A nylon propeller sits on a stainless shaft in sea water. Its locknut must stay tight for years, although nylon creeps. This part goes between shaft and propeller. Distances run aft from the shaft's shoulder.
- Shaft: Ø8.97 behind the shoulder, which bears between Ø9 and Ø11.2. An M8 thread starts at 21, with a Ø16 washer and a locknut.
- Propeller hub: bore Ø12.2, from 3 to 23. In front of it is a recess of Ø25.
- A Ø3 pin through shaft and hub at 9 turns the propeller. In the hub it lies in a slot 3.2 wide, open to the front.
- Ahead of the shoulder sits the spring-loaded head of a face seal, Ø24, which needs a flat backing.
- Thrust: 74 N running, 200 N at a start.
- 20 a year.

The nut has to clamp metal only. So a tube fills the whole length from shoulder to washer, 23.5 mm, and the nylon hub sits on it unsqueezed. Behind the flange the hub is 20 long and the sleeve 20.5: if both were 20, a hub that comes out 0.1 too long, or swells by that in water, would be clamped and creep. The hub can slide by the 0.5 that is left, but when running ahead its thrust holds it against the flange. The sleeve is Ø12 outside with a Ø9 bore. Its end stands beyond the start of the thread, so the nut pulls on the sleeve and does not run out of thread.

At the front a flange of Ø24 by 3 fits the hub's recess. It takes the thrust from the nylon, less the pin's slot, at 200 N / 298 mm² = 0.67 MPa and passes it to the shoulder. Its other face backs the seal.

The cross hole is 3.4, loose on the pin, so that the torque goes from shaft to hub and not through this thin wall. Like the shaft it is 316, turned and reamed in one chucking.

The part in OpenSCAD (millimetres):

```openscad
/*
Propeller sleeve.

The origin is on the axis at the shaft's shoulder and x runs forward, so what lies aft has a negative x.
HUB_TO, NUT_SEAT_X and DRIVE_PIN_X are stations along the vehicle; the shoulder is at HUB_TO.
*/

$fn = 96;

CLEARANCE = [[3, 3.4], [4, 4.5], [5, 5.5], [6, 6.6]];  // ISO 273 medium

function profile_from(x, profile) = [for (point = profile) [point[0] - x, point[1]]];

SHAFT_D = 12;
SEAL_HEAD_D = 24;
HUB_TO = 62;
NUT_SEAT_X = 38.5;  // 0.5 aft of the hub's bore, so that the nut clamps no nylon
DRIVE_PIN_X = 53;
DRIVE_PIN_D = 3;
SLEEVE_BORE = 9;
SLEEVE_FLANGE_T = 3;
SLEEVE_MOUTH = 0.25;
SLEEVE_OUTSIDE = profile_from(HUB_TO, [
    [NUT_SEAT_X, SHAFT_D / 2 - 0.3],
    [NUT_SEAT_X + 0.8, SHAFT_D / 2],
    [HUB_TO - SLEEVE_FLANGE_T, SHAFT_D / 2],
    [HUB_TO - SLEEVE_FLANGE_T, SEAL_HEAD_D / 2],
    [HUB_TO, SEAL_HEAD_D / 2]
]);
SLEEVE_INSIDE = [
    [NUT_SEAT_X - HUB_TO, SLEEVE_BORE / 2],
    [-SLEEVE_MOUTH, SLEEVE_BORE / 2],
    [0, SLEEVE_BORE / 2 + SLEEVE_MOUTH]
];

// Revolves two profiles of [place along the axis, radius] about x.
module turn(outside, inside) {
    points = concat(outside, [for (i = [len(inside) - 1 : -1 : 0]) inside[i]]);
    rotate([0, 90, 0])
        rotate_extrude()
            polygon([for (point = points) [point[1], point[0]]]);
}

module sleeve() {
    difference() {
        turn(SLEEVE_OUTSIDE, SLEEVE_INSIDE);
        translate([DRIVE_PIN_X - HUB_TO, 0, 0])
            cylinder(d = lookup(DRIVE_PIN_D, CLEARANCE), h = 2 * SHAFT_D, center = true);
    }
}

sleeve();
```
